On an oiling trolley the strainer must be cleaned without opening the cover, but the pump is under it. This piece carries the strainer outside and leads the oil in. Datum: the strainer's upright axis and the deck's top face.

- Strainer: G1/8 male stud, 6 long, pointing down; body 22 in diameter.
- The pump's inlet is 26 above the deck. A G1/8 fitting for its hose must face inboard at that height.
- Deck: flat up to 14 inboard of the axis, where its edge bends down. M5 screws come up through it at 24 and 37 inboard.
- A frame tube beyond the deck's edge rises 1 above the deck.
- Cover: wall from 13 to 14.5 inboard, with a notch 22 wide and 41 high, open below; it lifts straight off.
- Oil at 0.4 l/min, on the pump's suction side. 200 pieces a year.

A solid block through the notch does both jobs, holding and piping, with only two joints. I make it 20 wide and 40 high, 1 mm inside the notch all round, so the cover lifts off and no oil joint is touched.

It stands on the flat part of the deck. Outboard of 14 the underside steps up by 3 mm, clearing the deck's bend and passing 2 mm above the frame tube. The block reaches 12 beyond the strainer's axis, which leaves about 7 mm of metal outside its thread, and 5 at the sides.

One hole goes down from the strainer, another comes in level at 26, and they meet. Both are 8.8 mm, wide for 0.4 l/min, as a pump draws poorly through a narrow line. The M5 threads are blind and end over 4 mm below the oil way, so no screw can leak. It is sawn from aluminium bar and milled in three set-ups.

The model, in FreeCAD:

```python
"""Dock. It carries the strainer outside the hood, on its z axis, and leads the oil in to a port level with the pump."""

import FreeCAD as App
import Part
from FreeCAD import Vector
from math import radians, tan

Y = Vector(0, 1, 0)
Z = Vector(0, 0, 1)
G18_D = 9.73
G18_DEPTH = 8
G18_CORE = 8.8
DOCK_W = 20
DOCK_H = 40
DOCK_IN = 44
DOCK_OUT = 12
DOCK_STEP = 3
DOCK_STEP_Y = -14
DOCK_SCREW_YS, DOCK_THREAD = (-37, -24), 13
PUMP_AXIS = 26


def turned(corners):
    """The body of a half section (radius, z) about z."""
    points = [Vector(r, 0, z) for r, z in corners]
    face = Part.Face(Part.makePolygon(points + points[:1]))
    return face.revolve(Vector(0, 0, 0), Z, 360)


def drilled(start, way, d, depth, thread, thread_depth):
    """A blind hole that ends in the drill's point, with its thread at the mouth."""
    hole = turned([
        (0, 0),
        (thread / 2, 0),
        (thread / 2, thread_depth),
        (d / 2, thread_depth),
        (d / 2, depth),
        (0, depth + d / 2 * tan(radians(20))),
    ])
    hole.Placement = App.Placement(start, App.Rotation(Z, way))
    return hole


DOCK_PORT_DEPTH, DOCK_DEPTH = DOCK_IN + 2, DOCK_H - PUMP_AXIS + 2

profile = [
    (-DOCK_IN, 0),
    (DOCK_STEP_Y, 0),
    (DOCK_STEP_Y, DOCK_STEP),
    (DOCK_OUT, DOCK_STEP),
    (DOCK_OUT, DOCK_H),
    (-DOCK_IN, DOCK_H),
    (-DOCK_IN, 0),
]
side = Part.Face(Part.makePolygon([Vector(-DOCK_W / 2, y, z) for y, z in profile]))
dock = side.extrude(Vector(DOCK_W, 0, 0))
dock = dock.cut(drilled(Vector(0, 0, DOCK_H), -Z, G18_CORE, DOCK_DEPTH, G18_D, G18_DEPTH)).removeSplitter()
dock = dock.cut(drilled(Vector(0, -DOCK_IN, PUMP_AXIS), Y, G18_CORE, DOCK_PORT_DEPTH, G18_D, G18_DEPTH)).removeSplitter()
dock = dock.cut([drilled(Vector(0, y, 0), Z, 4.2, DOCK_THREAD + 3, 5, DOCK_THREAD) for y in DOCK_SCREW_YS]).removeSplitter()

result = dock
Part.show(result)
```
